- Lower deck of a rack patch panel; it also guides and supports a removable shelf above.
- Datum: x centre, y from panel front, z from tray underside; mm.
- Front frame, steel, to be joined permanently: flange under the floor to y 18; face back at y 1.52, free to z 40.
- Three boards, centres x 0, ±142, 1.5 above the floor, on clinch nuts (hole 4.2) at ±15.88 and ±47.64 from each centre, y 46. Terminal blocks 13.4 wide, pitch 15.88, centred at y 32, take 100 N blows.
- Post nuts (hole 4.2): (±213, 86), (±71, 24), (±71, 95). Post tops: z 19.71.
- Shelf: edge curls open 1.8 below z 19.71, x 217 to 221.3, y 3.5 to 79; slots x 210.1 to 213.1, y 3.5 to 13.4.
- M4 earth stud: left side, y 68, z 9.
- 24 cables, 6.5 thick, need tying; whole panel's cables 50 N.
- Depth 115, width 450 at most. 20,000 yearly.

Everything hangs from the face, so the tray is folded from 1.21 mm DC01 in a progressive die, welded to the frame and powder coated with it.

Side walls at x 211 rise at the front, through the shelf's slots, to tabs 13 wide and 32 high. These turn the cables' moment into a couple: 50 x 102 / 32 = about 160 N over both sides. Further back the walls fold outward into rails. Their tops lie 0.2 below the posts, so coated rails don't lift the shelf, and their edges stop about 0.8 short of the curls.

Dimples 1.5 high stand on both sides of every terminal block and carry the blow past the solder tails. Three beads 3 high and a 6.5 mm rear flange stiffen the floor.

Behind the walls the floor widens to take the outer posts. Twenty-five T-shaped anchors at the port pitch hold cable ties; webs of 2.5 mm between their openings are two thicknesses wide.

The model, in CadQuery:

```python
"""Tray."""

import math

import cadquery as cq

PORTS, PORT_PITCH = 8, 15.88
GANG_PITCH = 142
WALL_XS = [(i - PORTS / 2) * PORT_PITCH for i in range(PORTS + 1)]
GANG_XS = [-GANG_PITCH, 0, GANG_PITCH]
FRAME_T, BEND_R = 1.52, 0.8
RELIEF_W = 2.4
SHELF_W, SHELF_R, DEPTH = 445, 8, 102
SHELF_T = 1.21
OUTER_R = BEND_R + SHELF_T
SHELF_FRONT, FLOOR_REAR = FRAME_T + OUTER_R, DEPTH - OUTER_R
ANCHORS, ANCHOR_FRONT, ANCHOR_REAR = 25, 72, 90
ANCHOR_W, ANCHOR_R = 13.4, 0.7
STEM_W, STEM_L, TEE_W, TEE_L = 5, 6, 9.4, 4
BEAD_W, BEAD_H, BEAD_R, BEAD_Y = 3, 3, 1, 65
MID_BEAD_L, END_BEAD_L, END_BEAD_X = 198, 94, 155
BEADS = [(-END_BEAD_X, END_BEAD_L), (0, MID_BEAD_L), (END_BEAD_X, END_BEAD_L)]
REAR_FLANGE_L, REAR_FLANGE_H, CORNER_R = 396, 6.5, 1
DIMPLE_D = 2.4
THUMB_X, THUMB_Y = 213, 86
CLINCH_HOLE = 4.2
CLINCH_H = 1.5
HEM_R = 0.9
FLOOR_X = SHELF_W / 2 - HEM_R - SHELF_T
WALL_X, WALL_FRONT, WALL_FRONT_H, WALL_R = 211, 11, 36, 3
RAIL_FRONT, RAIL_REAR, RAIL_PLAY = WALL_FRONT + RELIEF_W, 79, 0.2
RAIL_DROP = 0.2  # below the posts' tops: room for the coat, so that the shelf seats on the posts
TAB_W, TAB_BOTTOM = 13, 4
EARTH_Y, EARTH_Z = 68, 9
POST_L = 17
MID_POST_YS = (24, 95)
M4 = 4
SCREW_Y = 46
BLOCK_Y = 32
DECK_PITCH = SHELF_T + CLINCH_H + POST_L
SCREW_AT = [(x, SCREW_Y) for x in WALL_XS[1::2]]
CLINCH_AT = [(gang + x, y) for gang in GANG_XS for x, y in SCREW_AT]
DIMPLE_AT = [(gang + x, BLOCK_Y) for gang in GANG_XS for x in WALL_XS]
THUMB_AT = [(-THUMB_X, THUMB_Y), (THUMB_X, THUMB_Y)]
POST_AT = THUMB_AT + [(side * GANG_PITCH / 2, y) for y in MID_POST_YS for side in (-1, 1)]
ANCHOR_XS = [(i - (ANCHORS - 1) / 2) * PORT_PITCH for i in range(ANCHORS)]


def symmetric(*half):
    """An outline from its right half."""
    return [*half, *[(-x, *rest) for x, *rest in reversed(half)]]


def rounded(corners, thickness, plane="XY"):
    """A plate from corners (x, y) or (x, y, radius)."""
    base = cq.Workplane(plane)
    plate = base.polyline([corner[:2] for corner in corners]).close().extrude(thickness)
    for x, y, *radius in corners:
        if radius:
            middle = base.plane.toWorldCoords((x, y, thickness / 2)).toTuple()
            plate = plate.edges(cq.selectors.NearestToPointSelector(middle)).fillet(*radius)
    return plate


RAIL_FOOT = DECK_PITCH - RAIL_DROP - OUTER_R
WALL_TOP = [(WALL_FRONT, WALL_FRONT_H, WALL_R), *[(y, RAIL_FOOT - SHELF_T, CORNER_R) for y in (WALL_FRONT, RAIL_FRONT)]]
TRAY_NOTCH = [*[(WALL_X - OUTER_R, y, CORNER_R) for y in (RAIL_REAR, RAIL_REAR + RELIEF_W)],
              (FLOOR_X, RAIL_REAR + RELIEF_W, WALL_R)]
STEM_END, TEE_END = ANCHOR_FRONT + STEM_L, ANCHOR_FRONT + STEM_L + TEE_L
ANCHOR_OUTLINE = symmetric((TEE_W / 2, TEE_END), (TEE_W / 2, STEM_END), (STEM_W / 2, STEM_END),
                           (STEM_W / 2, ANCHOR_FRONT), (ANCHOR_W / 2, ANCHOR_FRONT), (ANCHOR_W / 2, ANCHOR_REAR))


def flange(start, onward, upward, length, height):
    """A right-angled bend and its leg. It starts on the sheet's outer face, in the middle of its length."""
    onward, upward = cq.Vector(*onward), cq.Vector(*upward)
    s = math.sqrt(0.5)
    bent = (
        cq.Workplane(cq.Plane(start, onward, onward.cross(upward)))
        .workplane(offset=-length / 2)
        .moveTo(0, 0)
        .threePointArc((OUTER_R * s, OUTER_R - OUTER_R * s), (OUTER_R, OUTER_R))
        .lineTo(OUTER_R, height)
        .lineTo(BEND_R, height)
        .lineTo(BEND_R, OUTER_R)
        .threePointArc((BEND_R * s, OUTER_R - BEND_R * s), (0, SHELF_T))
        .close()
        .extrude(length)
    )
    return (
        bent.faces(cq.selectors.DirectionMinMaxSelector(upward, True))
        .edges(cq.selectors.ParallelDirSelector(onward))
        .fillet(CORNER_R)
    )


def deck_floor(edge, holes, hole_d, *folds):
    """A floor with its folds, tie anchors, holes for the boards' clinch nuts and for others, stiffening beads,
    and a dimple beside each terminal block, on which the board takes the punch-down tool's blow."""
    floor = rounded(symmetric(*edge, (FLOOR_X, FLOOR_REAR, SHELF_R)), SHELF_T)
    opening = rounded([(x, y, ANCHOR_R) for x, y in ANCHOR_OUTLINE], SHELF_T).val()
    floor = (
        floor.cut(cq.Workplane().pushPoints([(x, 0) for x in ANCHOR_XS]).eachpoint(lambda loc: opening.moved(loc)))
        .cut(cq.Workplane().pushPoints(CLINCH_AT).circle(CLINCH_HOLE / 2).extrude(SHELF_T))
        .cut(cq.Workplane().pushPoints(holes).circle(hole_d / 2).extrude(SHELF_T))
    )
    for fold in folds:
        floor = floor.union(fold)

    stamp = cq.Workplane().pushPoints(DIMPLE_AT).circle(DIMPLE_D / 2 + CLINCH_H).extrude(CLINCH_H, taper=45)
    for x, length in BEADS:
        bead = cq.Sketch().rect(length + 2 * BEAD_H, BEAD_W + 2 * BEAD_H).vertices().fillet(BEAD_R + BEAD_H)
        stamp = stamp.union(cq.Workplane(origin=(x, BEAD_Y, 0)).placeSketch(bead).extrude(BEAD_H, taper=45))
    return floor.union(stamp.translate((0, 0, SHELF_T))).cut(stamp)


foot, outer = WALL_X - BEND_R, WALL_X + SHELF_T
side = rounded([(SHELF_FRONT, 0), (RAIL_REAR, 0), (RAIL_REAR, RAIL_FOOT), (RAIL_FRONT, RAIL_FOOT), *WALL_TOP[::-1],
                (SHELF_FRONT, WALL_FRONT_H)], outer, "YZ")
wall = flange((foot, RAIL_REAR / 2, 0), (1, 0, 0), (0, 0, 1), RAIL_REAR, 2 * WALL_FRONT_H)
rail = flange((WALL_X, (RAIL_FRONT + RAIL_REAR) / 2, RAIL_FOOT), (0, 0, 1), (1, 0, 0), RAIL_REAR - RAIL_FRONT,
              FLOOR_X - RAIL_PLAY - WALL_X)
tab = flange((WALL_X, SHELF_FRONT, (TAB_BOTTOM + WALL_FRONT_H) / 2), (0, -1, 0), (1, 0, 0), WALL_FRONT_H - TAB_BOTTOM, TAB_W)
walls = wall.intersect(side).union(rail).union(tab)
walls = walls.union(walls.mirror("YZ"))
# for the earth stud, in the left wall
walls = walls.cut(cq.Workplane("YZ").center(EARTH_Y, EARTH_Z).circle(M4 / 2).extrude(-outer))
rear = flange((0, FLOOR_REAR, 0), (0, 1, 0), (0, 0, 1), REAR_FLANGE_L, REAR_FLANGE_H)

result = deck_floor([(foot, SHELF_FRONT), (foot, RAIL_REAR), *TRAY_NOTCH], POST_AT, CLINCH_HOLE, walls, rear)
```
